This part joins a ball nut to the hollow rod of an electric cylinder and runs in a 63 mm bore. Datum is the nut's flange face; measure forward. The nut body is 40 mm across and 48 mm long. Six M6 screws on a 51 mm circle reach 13 mm in, at 22.5, 67.5 and 112.5° and opposite these.

The rod has an M30 x 1 thread and ends at 51 mm; a 25 mm screw passes through. A 50 x 60 x 5 mm magnet ring has its rear face at 61 mm. Two guide shells at 90 and 270°, 36 mm long and centred at 39.8 mm, have an inside diameter of 56.8 mm and an outside of 62.6 mm. Each has two 4.1 mm pegs, 4 mm long and 22 mm apart. A buffer ring, 35 to 45 mm across, is struck at 68 mm.

Load is 3.9 kN both ways. Air in the rod, 245 cm³ a second, must escape forward. Yearly need: 1,000.

Nearly every surface is round about one axis, so it is turned from 6061-T6 bar. The nut's seat and face are cut in one chucking, because they align nut and rod.

The M30 x 1 socket ends on a 2 mm web with a 27 mm hole. The rod bottoms there and the screw passes. Each M6 screw sees 3,900 / 6 = 650 N; the holes are tapped 15 mm deep, with 2.5 mm of wall on either side.

The outside is 62 mm, less than the shells' 62.6 mm, so the plastic touches the bore first. A waist, 56.8 mm across and 36.4 mm long, holds the shells endwise, and 4 mm holes grip their pegs. The magnet sits on a step 7 mm long. The front face therefore stands 2 mm ahead of it and takes the buffer's blow. Four 3 mm holes beside the socket let the rod's air out.

The part in build123d (millimetres):

```python
"""Piston. z = 0 is its front face and Z points to the rear, so the nut's flange face lies at z = 68; angles run from X toward Y."""

import math
from build123d import *

def circle_points(d, *angles):
    return [(d / 2 * math.cos(math.radians(a)), d / 2 * math.sin(math.radians(a))) for a in angles]


EDGE = 0.5  # lead-in chamfer
DRILL_POINT = 118
TAP_DRILL = {3: 2.5, 4: 3.3, 5: 4.2, 6: 5, 8: 6.8, 10: 8.5}
ROD_D = 30
FINE_RELIEF = 3
NUT_D = 40
NUT_BODY_L = 48
NUT_PCD = 51
NUT_ANGLES = (-45, 0, 45, 135, 180, 225)
LUBE_ANGLE = 22.5
NUT_TURN = -90 - LUBE_ANGLE  # turns the nut so that the lube hole in its flange looks down, toward -Y
NUT_HOLES = circle_points(NUT_PCD, *[angle + NUT_TURN for angle in NUT_ANGLES])
PISTON_D, SOCKET_L, WEB_L, WEB_BORE, NUT_TAP_L, NUT_DRILL_L = 62, 17, 2, 27, 15, 18
PISTON_L = SOCKET_L + WEB_L + NUT_BODY_L + 1
PISTON_VENT_D, PISTON_VENT_PCD = 3, 36  # the air in the rod passes here, and not through the nut
PISTON_VENTS = circle_points(PISTON_VENT_PCD, 45, 135, 225, 315)
MAGNET_BORE = 50
MAGNET_STEP_L = 7
SHELL_L = 36
WAIST_D, WAIST_Z, WAIST_L = 56.8, 10, SHELL_L + 0.4
PEG_PITCH = 22
PEG_HOLE_D = 4
PEG_HOLE_L = 5
PISTON_OUTSIDE = [(ROD_D, 0), (MAGNET_BORE - 0.1, 0, EDGE), (MAGNET_BORE - 0.1, MAGNET_STEP_L), (PISTON_D, MAGNET_STEP_L, EDGE), (PISTON_D, WAIST_Z), (WAIST_D, WAIST_Z),
                  (WAIST_D, WAIST_Z + WAIST_L), (PISTON_D, WAIST_Z + WAIST_L), (PISTON_D, PISTON_L, EDGE), (NUT_D + 2 * EDGE, PISTON_L)]
PISTON_SOCKET = [(ROD_D, 0), (ROD_D, SOCKET_L - FINE_RELIEF), (ROD_D + 0.4, SOCKET_L - FINE_RELIEF), (ROD_D + 0.4, SOCKET_L), (WEB_BORE, SOCKET_L)]
PISTON_BORE = [(WEB_BORE, SOCKET_L), (WEB_BORE, SOCKET_L + WEB_L), (NUT_D, SOCKET_L + WEB_L), (NUT_D, PISTON_L - EDGE), (NUT_D + 2 * EDGE, PISTON_L)]


def chamfered(outline):
    """The outline with each chamfer written out as its two corners."""
    out = []
    for k, (d, z, *size) in enumerate(outline):
        for other in (outline[k - 1], outline[(k + 1) % len(outline)]) if size else ():
            run = math.hypot((other[0] - d) / 2, other[1] - z)
            out.append((d + (other[0] - d) * size[0] / run, z + (other[1] - z) * size[0] / run))
        if not size and (not out or out[-1] != (d, z)):
            out.append((d, z))
    return out


def section(outline):
    """Half section of a turned outline, to revolve about Z."""
    with BuildSketch(Plane.XZ) as sketch:
        Polygon(*[(d / 2, z) for d, z in chamfered(outline)], align=None)
    return sketch.sketch


def filled(outline):
    """The outline closed along the axis."""
    return [(0, outline[0][1]), *outline, (0, outline[-1][1])]


def turned(outline):
    with BuildPart() as part:
        revolve(section(outline), Axis.Z)
    return part.part


def drilled(d, depth, thread=0, thread_depth=0):
    """What a drill, and a tap after it, take out below z = 0."""
    point = d / 2 / math.tan(math.radians(DRILL_POINT / 2))
    tapped = [(thread, 0), (thread, -thread_depth), (d, -thread_depth)] if thread else [(d, 0)]
    return turned([(0, 0), *tapped, (d, -depth), (0, -depth - point)])


def tapped(thread, thread_depth, depth):
    return drilled(TAP_DRILL[thread], depth, thread, thread_depth)


def facing(origin, normal):
    return Plane(origin, z_dir=normal).location


with BuildPart() as part:
    revolve(section(filled(PISTON_OUTSIDE)), Axis.Z)
    revolve(section(filled(PISTON_SOCKET + PISTON_BORE)), Axis.Z, mode=Mode.SUBTRACT)
    with Locations(*[(x, y, PISTON_L) for x, y in NUT_HOLES]):
        add(tapped(6, NUT_TAP_L, NUT_DRILL_L), mode=Mode.SUBTRACT)
    with Locations(*[facing((0, side * WAIST_D / 2, WAIST_Z + (WAIST_L + way * PEG_PITCH) / 2), (0, side, 0)) for side in (-1, 1) for way in (-1, 1)]):
        add(drilled(PEG_HOLE_D, PEG_HOLE_L), mode=Mode.SUBTRACT)
    with Locations(*[facing((x, y, 0), (0, 0, -1)) for x, y in PISTON_VENTS]):
        Hole(PISTON_VENT_D / 2, SOCKET_L + WEB_L)

result = part.part
```
